- 1,500 a year, three in each gearbox.
- Each gear rolls between a sun and a fixed ring and drives the output through its pin.
- Datum: the gear's own axis. The sun's axis lies 28.125 mm away and is also the ring's.
- Sun: 18 teeth, module 1.25, 20°, shift +0.3. Ring: 72 teeth, shift -0.3, 26 mm wide.
- It turns on a full row of 21 loose needles, 3 × 23.8 mm, round a 17.3 mm pin. There is no bearing ring between needles and gear.
- Hard washers at both ends stand 24.18 mm apart. The pocket round the gear is 38 mm across.
- Load: 1.96 kN at each of the two meshes, 3.9 kN on the pin, at 1,600 rpm, reversing.
- Greased for life. Flank grinding is not available.

The teeth bend both ways in every turn and the bore is a needle raceway, so both need a hard skin on a tough core: 16MnCr5, case-hardened.

The centre distance gives 2 × 28.125 / 1.25 - 18 = 27 teeth. A shift of -0.3 balances the sun's +0.3 and keeps that distance. The tip circle is 35.5 mm.

The bore is 17.3 + 2 × 3 + 0.01 = 23.31 mm. That leaves 3.3 mm of rim under the tooth roots, more than the 2.8 mm height of the teeth. A width of 24 mm leaves 0.18 mm between the washers.

I turn the blank from bar and hob the teeth, which suits open outer gears in this number. After hardening, the tumbler smooths the flanks, and the faces and bore are ground. The tooth ends have 0.5 mm chamfers.

The model, in CadQuery:

```python
"""Planet."""

from math import acos, cos, degrees, pi, radians, sin, tan
import cadquery as cq

EDGE = 0.5  # chamfer on the tooth ends
EDGE_BREAK = 0.3  # on edges that a hand meets
NEEDLE_D = 3
MODULE, PRESSURE_ANGLE = 1.25, 20  # spur teeth, since the ring is broached
PLANET_TEETH = 27
TOOTH_PLAY = 0.02  # off each tooth of sun, planets and ring: 4.9 arcmin at the output
PLANET_SHIFT = -0.3
PLANET_TIP_D = MODULE * (PLANET_TEETH + 2 + 2 * PLANET_SHIFT)
PLANET_W = 24
RACE_D = 17.3
NEEDLE_PLAY = 0.01
PLANET_BORE = RACE_D + 2 * NEEDLE_D + NEEDLE_PLAY


def polar(r, angle):
    return r * cos(radians(angle)), r * sin(radians(angle))


def tooth_flank(teeth, shift, play, from_r, to_r, steps=4):
    """One involute flank as (radius, degrees from the tooth's middle); it is radial inside the base circle."""
    pitch_r = MODULE * teeth / 2
    base_r = pitch_r * cos(radians(PRESSURE_ANGLE))

    def involute(r):
        angle = acos(min(base_r / r, 1))
        return tan(angle) - angle

    half = (pi / 2 + 2 * shift * tan(radians(PRESSURE_ANGLE))) / teeth - play / 2 / pitch_r + involute(pitch_r)
    return [(r, degrees(half - involute(r))) for r in (from_r + (to_r - from_r) * k / steps for k in range(steps + 1))]


def spur_outline(teeth, shift, play, flank_from, flank_to, root_r, tip_r):
    """Teeth with rounded roots, the first on +x."""
    flank, pitch = tooth_flank(teeth, shift, play, flank_from, flank_to, 6), 360 / teeth
    outline = cq.Workplane("XY").moveTo(*polar(flank[0][0], -flank[0][1]))
    for middle in (k * pitch for k in range(teeth)):
        rising, falling = ([polar(r, middle + side * a) for r, a in flank] for side in (-1, 1))
        outline = (
            outline.spline(rising[1:], includeCurrent=True)
            .threePointArc(polar(tip_r, middle), falling[-1])
            .spline(falling[-2::-1], includeCurrent=True)
            .threePointArc(polar(root_r, middle + pitch / 2), polar(flank[0][0], middle + pitch - flank[0][1]))
        )
    return outline.close()


def pinion_outline(teeth, shift):
    r = MODULE * (teeth / 2 + shift)
    return spur_outline(teeth, shift, TOOTH_PLAY, r - 0.95 * MODULE, r + 1.1 * MODULE, r - 1.25 * MODULE, r + 1.1 * MODULE)


blank = (
    cq.Workplane("XY")
    .circle(PLANET_TIP_D / 2)
    .circle(PLANET_BORE / 2)
    .extrude(PLANET_W)
    .edges("%CIRCLE")
    .edges(cq.selectors.RadiusNthSelector(-1))
    .chamfer(EDGE)
    .edges("%CIRCLE")
    .edges(cq.selectors.RadiusNthSelector(0))
    .chamfer(EDGE_BREAK)
)

result = blank.intersect(pinion_outline(PLANET_TEETH, PLANET_SHIFT).extrude(PLANET_W))
```
